- Joins a robot arm, its column and the rails of a table.
- Datum: the common axis of arm and column, at the upper face, z up.
- Arm: four M8 screws at (±60, ±60), reaching 15.4 below the face, and two 6 mm dowels at (0, ±86), 9 deep.
- Column below: aluminium tube, 140 x 5, joined to the plate for good. The joint needs 5 mm of room round the tube.
- Three slotted rails, 35 square, lie against the underside along x, at y −95, 95 and 188. Their M6 nuts sit at x ±80, ±80 and ±48.
- Behind y 169 the table's deck leaves a gap 152 wide, up to y 207.
- Loads: 433 N m tilting from the arm. The rear rail pulls down with 2.3 kN while the middle one pushes up with 1.8.
- The arm's seat must be flat once all is joined.
- Quantity: 1,500 a year.

A plate that is joined to a tube for good will dish, and the arm wants a flat seat. So I mill the 6061 blank with stock on its face and weld it to the column. Only then are the face, the M8 threads and the dowel holes cut, in one set-up. The threads begin 6 mm outside the weld bead.

The plate is 20 thick, which gives each M8 nearly two diameters of thread. The main part is 190 x 214. A tail narrows to 124 and reaches over the rear rail, so the table's pull goes straight into the plate. That pull, 2.3 kN at 93 mm from the middle rail, bends a net section of 168 x 20 to 19 MPa.

The six rail screws sit in counterbores 9 deep, below the face, and 11 mm of plate stay under their heads.

The model, in build123d:

```python
"""Top plate. Its face, threads and dowel holes are cut after welding, with the pedestal standing on its foot on the portal mill."""

from build123d import *

CLEARANCE = {2.5: 2.9, 3: 3.4, 4: 4.5, 5: 5.5, 6: 6.6, 8: 9, 10: 11}
BASE_BOLT = 60  # x and y of four M8 on a 170 circle
DOWEL, DOWEL_Y = 6, 86
DOWEL_IN = 9
SLAB = 20
TOP_PLATE = (190, 214)
PLATE_TAIL = 124
TAIL_SCREW_X = 48
RAIL = 35
RAIL_Y = 95
REAR_RAIL_Y = 188
RAIL_SCREW_X, RAIL_SCREW_SINK = 80, 9
BASE_BOLTS = [(x * BASE_BOLT, y * BASE_BOLT) for x, y in ((1, 1), (-1, 1), (-1, -1), (1, -1))]


def counterbore(d):
    return {3: 6, 4: 8, 5: 9.5, 6: 11}[d]


RAIL_SCREWS = [(side * x, y) for x, y in ((RAIL_SCREW_X, -RAIL_Y), (RAIL_SCREW_X, RAIL_Y), (TAIL_SCREW_X, REAR_RAIL_Y)) for side in (-1, 1)]


def top_plate_outline():
    x, y = (v / 2 for v in TOP_PLATE)
    half = [(x, -y), (x, y), (PLATE_TAIL / 2, REAR_RAIL_Y + RAIL / 2)]
    with BuildSketch() as outline:
        Polygon(*half, *((-x, y) for x, y in half[::-1]), align=None)
        fillet(outline.vertices(), 4)
    return outline.sketch


with BuildPart() as plate:
    extrude(top_plate_outline(), -SLAB)
    with Locations(*BASE_BOLTS):
        Hole(4)
    with Locations(*RAIL_SCREWS):
        CounterBoreHole(CLEARANCE[6] / 2, counterbore(6) / 2, RAIL_SCREW_SINK)
    with PolarLocations(DOWEL_Y, 2, 90):
        Hole(DOWEL / 2, DOWEL_IN + 0.5)

result = plate.part
```
